Needed: a connector that joins a thin lead to the end of a sensing rod, on an arm that works over a furnace.

The rod is stainless steel, 8 mm, with a plain end. The lead comes from the other direction, in line with the rod, and has a crimped ferrule of 2.2 mm. A steel surface lies 20 mm below the rod's axis, and the next rod is 23 mm to the side. Tools reach it only from above.

It carries 10 mA at 12 V, and must hold through constant starts and stops in warm, damp fumes. Rods are replaced often, so it has to come off and go on again without new parts. Three go on each machine: 600 a year.

Rod and lead meet end to end, so a plain sleeve with one through bore serves both. The bore is 8.2 mm. The rod goes in to the middle, and the ferrule lies on the floor of the other half.

Two M4 screws, 18 mm apart, press them down, both from above. Thread lock keeps them from shaking loose; the rod's screw gets a fresh drop at each change. Nothing is crimped or soldered to the rod, so changing it means loosening one screw here.

The outside is 16 mm, which leaves 3.9 mm of wall: over five turns of M4 thread. It also leaves 12 mm of air to the steel below and 7 to a like terminal beside it. At 32 mm long, each screw stands 7 mm from its end.

Brass turns and taps fast, which counts at 600 a year, and conducts well. Nickel plating keeps the contact faces from tarnishing in the fumes.

The model, in CadQuery:

```python
"""Probe terminal. One screw clamps the rod against the bore, the other the lead's ferrule.
Drawn from the sleeve's middle: Z along the rod, Y up."""

import cadquery as cq

EDGE = 0.5
PROBE_HOLE = 8.2
TERMINAL = (16, 32)
TERMINAL_SCREWS = 18

TERMINAL_HOLES = [(0, way * TERMINAL_SCREWS / 2) for way in (-1, 1)]

sleeve = (
    cq.Workplane("XY", origin=(0, 0, -TERMINAL[1] / 2))
    .circle(TERMINAL[0] / 2)
    .circle(PROBE_HOLE / 2)
    .extrude(TERMINAL[1])
    .edges("%CIRCLE")
    .chamfer(EDGE)
)

screw_holes = (
    cq.Workplane("XZ")
    .pushPoints(TERMINAL_HOLES)
    .circle(4 / 2)
    .extrude(-TERMINAL[0])
)

result = sleeve.cut(screw_holes)
```
